The nose of a 2.5 kg floor robot rests on one small swivelling roller.

- It turns on a fixed steel pin, 2 mm in diameter, whose axis is 10 mm above the floor.
- The fork round it is 20.8 mm wide and 21.8 mm long at the pin's height, centred on the pin, with its roof 11.4 mm above the pin's axis. Its four upright corners are rounded, with a radius of 4.9 mm at that height.
- Load: 4 N when driving, and up to 25 N when the nose drops off a sill.
- Speed: 0.3 m/s, about 290 rpm.
- The fork swivels while the robot turns on the spot, on wood, tile and low rugs; the roller must not mark them.
- Dust and hair get in. No one will oil it, but the user takes it out to clean it.
- Yearly need: 60,000.

Running dry on a steel pin points to acetal, which slides well without oil and does not mark floors. It is injection moulded, parted round the middle.

The axis height sets the diameter at 20 mm. The width is also 20 mm, 0.4 mm clear of the fork's flat wall on each side. The tread is a barrel that falls from 10 mm radius in the middle to 7 mm at the ends, whose edges so clear the fork's rounded corners by 0.3 mm. It touches a hard floor near its middle only, so it scrubs little when the fork swivels.

Both ends are cored, leaving a hub, a 2 mm web and the rim. The rim is still 4.9 mm thick in the middle, so some sink may show there. The bore is 2.2 mm in the middle and opens to 2.4 mm at the ends. That is the draft of the two core pins, and it lets grit work its way out.

The model, in CadQuery:

```python
"""Caster roller. A barrel, cored from both ends. It is drawn on end: z is the pin's axis, and the origin lies in the roller's middle."""

import cadquery as cq

CASTER_ROLLER_D = 20
CASTER_ROLLER_W = 20
GEAR_BORE = 2.2

r, half = CASTER_ROLLER_D / 2, CASTER_ROLLER_W / 2
roller = (
    cq.Workplane("XZ")
    .moveTo(r - 3, -half)
    .threePointArc((r, 0), (r - 3, half))
    .lineTo(r - 4.7, half)
    .lineTo(r - 4.9, 1)
    .lineTo(2.9, 1)
    .lineTo(2.7, half)
    .lineTo(GEAR_BORE / 2 + 0.1, half)
    .lineTo(GEAR_BORE / 2, 0)
    .lineTo(GEAR_BORE / 2 + 0.1, -half)
    .lineTo(2.7, -half)
    .lineTo(2.9, -1)
    .lineTo(r - 4.9, -1)
    .lineTo(r - 4.7, -half)
    .close()
    .revolve(360, (0, 0, 0), (0, 1, 0))
)

result = roller
```
